- Job: backs the thin side plate of a tracked carrier where five road-wheel axles are clamped to it.
- Datum: the first axle. The others follow at 270, 540, 810 and 1,080 mm, all on one level line.
- Outside: lies flat against the 8 mm side plate. Each axle flange is pulled on by four M12 cap screws from inside, at ±26 mm along and ±26 mm up.
- Inside: cross ribs, 10 thick and 60 high, butt against it midway between axles.
- Above: the floor plate lies 40 mm over the axle line. Below, the side plate ends 48 mm under that line.
- Lengthwise room: from 370 ahead of the first axle to 1,430 behind it.
- Load: a threshold can put 15.8 kN on one wheel, 165 mm outside the side plate.
- Wet grit; 40 a year.

One wheel on a threshold gives 15.8 kN x 0.165 m = 2,600 N m at its axle. An 8 mm plate alone would dish under that, so the beam has to spread it to the cross ribs.

A plain flat bar does this: S355, 80 x 25, sawn to 1,500 mm and drilled. It needs no bending or milling, and it welds to the side plate and ribs.

The 80 mm height has a use. Screw heads 18 across sit 26 mm from the middle, so they end at 35 of the 40 mm available and bear fully. It also brings the top edge up under the floor plate. The 25 mm thickness gives the ribs a stiff face to pull on.

There are twenty holes of 13.5 mm, four at each axle. They leave 7 mm of metal at the upper and lower edges. The bar runs 310 mm ahead of the first axle and 110 mm past the last.

The part in CadQuery (millimetres):

```python
"""Track beam. Y runs rearward along it, with the first axle at Y = 150; Z = 0 is the axle line, X = 0 the middle of the thickness."""

import cadquery as cq

CLEARANCE = {3: 3.4, 4: 4.5, 5: 5.5, 6: 6.6, 8: 9, 10: 11, 12: 13.5, 16: 17.5}  # ISO 273, medium

TRACK_BEAM_W, TRACK_BEAM_H, TRACK_BEAM_Y = 25, 80, (-160, 1340)
ROAD_WHEELS = [150 + 270 * k for k in range(5)]
AXLE_HOLES = (-26, 26)
AXLE_BOLT_D = 12

beam = cq.Workplane("XY").box(
    TRACK_BEAM_W, TRACK_BEAM_Y[1] - TRACK_BEAM_Y[0], TRACK_BEAM_H
).translate((0, sum(TRACK_BEAM_Y) / 2, 0))

axle_holes = (
    cq.Workplane("YZ")
    .pushPoints([(y + dy, z) for y in ROAD_WHEELS for dy in AXLE_HOLES for z in AXLE_HOLES])
    .circle(CLEARANCE[AXLE_BOLT_D] / 2)
    .extrude(TRACK_BEAM_W, both=True)
)

result = beam.cut(axle_holes)
```
